The outermost layer of a 10 kV coil section is fine wire at line voltage, and its edges would concentrate the field in the resin cast round it. This covering has to present a smooth live surface instead. The wound section is 126 x 108 mm outside with 33 mm corner radii; its wire is 34 mm wide, centred in a 40 mm chamber whose cheeks rise 5 mm above it. A second section sits 50 mm away, centre to centre, and must stay 16 mm off, live surface to live surface. Flux induces 0.6 V per turn round the coil. With two sections in a transformer, 6,000 are wound a year.

Carbon-loaded crepe tape takes the potential of the wire beneath, whose last turn is bared to touch it. Its resistance is too high for 0.6 V to drive a harmful current, so it can go round as closed turns, which metal foil could not.

It is wound 34 mm wide, the width of the wire. Wider would cover nothing live and would eat into the 16 mm to the next section. In the 40 mm chamber that leaves 3 mm at each cheek for the casting resin.

A build of 3 mm gives enough depth for round shoulders of 2 mm radius, which is what relieves the field at the edges. The outside becomes 132 x 114 mm and stays 2 mm below the tops of the cheeks.

CAD program (OpenSCAD, mm):

```openscad
// Screen. Semiconducting crepe tape puts round shoulders on the outer layer,
// whose last turn is bared to tie it to the line end.

$fn = 180;

STACK = 60;
LIMB = 42;
PRIMARY_OUT = 33;
SCREEN_OUT = 36;
SCREEN_L = 34;
SCREEN_R = 2;

eps = 0.01;

// A disc with both rims rounded to radius r.
module round_disc(radius, length, r) {
    rotate_extrude()
        hull() {
            translate([0, -length / 2])
                square([radius - r, length]);
            for (side = [-1, 1])
                translate([radius - r, side * (length / 2 - r)])
                    circle(r, $fn = 48);
        }
}

// A sleeve round the core's top limb, its outer rims rounded to radius r.
module coil_layer(inner, outer, length, r) {
    rotate([90, 0, 90])
        difference() {
            hull()
                for (x = [-1, 1], y = [-1, 1])
                    translate([x * STACK / 2, y * LIMB / 2, 0])
                        round_disc(outer, length, r);
            linear_extrude(length + 2 * eps, center = true)
                offset(r = inner)
                    square([STACK, LIMB], center = true);
        }
}

coil_layer(PRIMARY_OUT, SCREEN_OUT, SCREEN_L, SCREEN_R);
```
